- Foot of one side of a cart, joining two swivel casters to the frame above. Lengths are from the middle of the 650 mm deep cart.
- Casters at -288 and +288 mm, 90 mm high to their mounting face, with 22 mm of trail and wheels of 76 x 32 mm. Their plates are 58 mm wide and 72 long, with holes for M5 on 42 x 57 mm.
- Two round steel posts of 25 mm, at -166 and +268 mm, stand on it and carry the frame.
- Each caster bears up to 736 N.
- A robot's safety scanner looks across 107 mm above the wheels' lowest point, and 97 mm above it while the robot creeps over sills with the cart held higher. Only the posts may cross that plane.
- Wet floors, kicks and knocks.
- 300 a year.

The worst section is at the post at -166 mm. The caster beyond it, trailing outward, pushes up 144 mm away: 736 x 144 = 106 N m. A flat bar of 80 x 5 mm would see about 318 MPa there and yield. The scanner's plane leaves only 17 mm above the casters, and 7 over sills, so I let the added depth hang down.

I therefore laser-cut 5 mm S235 and bend it to a channel, 80 mm wide and 20 high, open below. This brings the stress to about 110 MPa, against a yield of 235. Its top lies at 95 mm, 12 under the scanner's plane, but only 2 under it over sills. The beam's own thickness, or a tilt of 0.2 degrees over 600 mm, can use that up, and the scanner would then see the channel and stop the robot on the sill. The scanner must therefore be set 3 mm higher on its levelling nuts, which leaves 5, and be tried with a cart held at that height: it may see the posts alone.

With 5 mm inside radii, 60 mm of the web stays flat between the flanges, so the 58 mm caster plates seat fully. Eight holes are tapped M5 straight into the web, one diameter deep, so no nuts stand up on top. The channel runs the cart's full 650 mm.

Under flanges of the full 20 mm, a caster that turns crosswise passes its wheel only 0.9 mm from a flange's lower edge, and play in the swivel or the tolerances of caster and bend can make it rub. I therefore cut both flanges 3 mm shorter for 30 mm either side of each caster's middle, which leaves about 3.7 mm. The moment there is at most 736 x 52 = 38 N m, or about 55 MPa.

The part in build123d (millimetres):

```python
"""Caster channel. z = 0 is its top, 95 above the wheels' lowest point; y = 0 is the middle of the cart."""

from build123d import *

CART_D = 650
CHANNEL = (80, 20)
CHANNEL_T = 5
CART_CASTER_Y = 288
CART_CASTER_HOLES = (42, 57)
WHEEL_CUT = (60, 3)  # length and depth of the cuts in the flanges, where a wheel turns crosswise


def quad(x, y):
    return [(x, y), (-x, y), (-x, -y), (x, -y)]


def boss(plane, d, height, points=((0, 0),), mode=Mode.ADD, taper=0):
    with BuildSketch(plane) as sketch:
        with Locations(*points):
            Circle(d / 2)
    extrude(sketch.sketch, amount=height, dir=plane.z_dir, mode=mode, taper=taper)


def hole(plane, d, depth, points=((0, 0),)):
    boss(plane, d, -depth, points, Mode.SUBTRACT)


def fold(plane, line, t, r, width):
    """A strip of thickness t, bent along its middle line with inside radius r, and extruded by width."""
    points = [Vector(*p) for p in line]
    ways = [(b - a).normalized() for a, b in zip(points, points[1:])]
    lefts = [Vector(-w.Y, w.X) for w in ways]
    mitres = [lefts[0], *((a + b) / (1 + a.dot(b)) for a, b in zip(lefts, lefts[1:])), lefts[-1]]
    left, right = ([p + m * side * t / 2 for p, m in zip(points, mitres)] for side in (1, -1))
    with BuildSketch(plane) as sketch:
        Polygon(*[(p.X, p.Y) for p in right + left[::-1]], align=None)
        for k in range(1, len(points) - 1):
            inside, outside = (left[k], right[k]) if ways[k - 1].cross(ways[k]).Z > 0 else (right[k], left[k])
            fillet(sketch.vertices().sort_by_distance(inside)[0], r)
            fillet(sketch.vertices().sort_by_distance(outside)[0], r + t)
    extrude(sketch.sketch, amount=width, dir=plane.z_dir)


def across(length):
    """The plane of a section in x and z that is extruded over this length, centred on y = 0."""
    return Plane.XZ.offset(-length / 2)


CART_CASTER_BOLTS = [(u, s * CART_CASTER_Y + v) for s in (-1, 1) for u, v in quad(CART_CASTER_HOLES[0] / 2, CART_CASTER_HOLES[1] / 2)]

x, z = (CHANNEL[0] - CHANNEL_T) / 2, -CHANNEL_T / 2
with BuildPart() as part:
    fold(across(CART_D), [(-x, -CHANNEL[1]), (-x, z), (x, z), (x, -CHANNEL[1])], CHANNEL_T, CHANNEL_T, CART_D)
    hole(Plane.XY, 5, CHANNEL_T, CART_CASTER_BOLTS)
    with BuildSketch(Plane.YZ):
        with Locations(*[(s * CART_CASTER_Y, -CHANNEL[1]) for s in (-1, 1)]):
            RectangleRounded(WHEEL_CUT[0], 2 * WHEEL_CUT[1], 2)
    extrude(amount=CHANNEL[0], both=True, mode=Mode.SUBTRACT)  # through both flanges

result = part.part
```
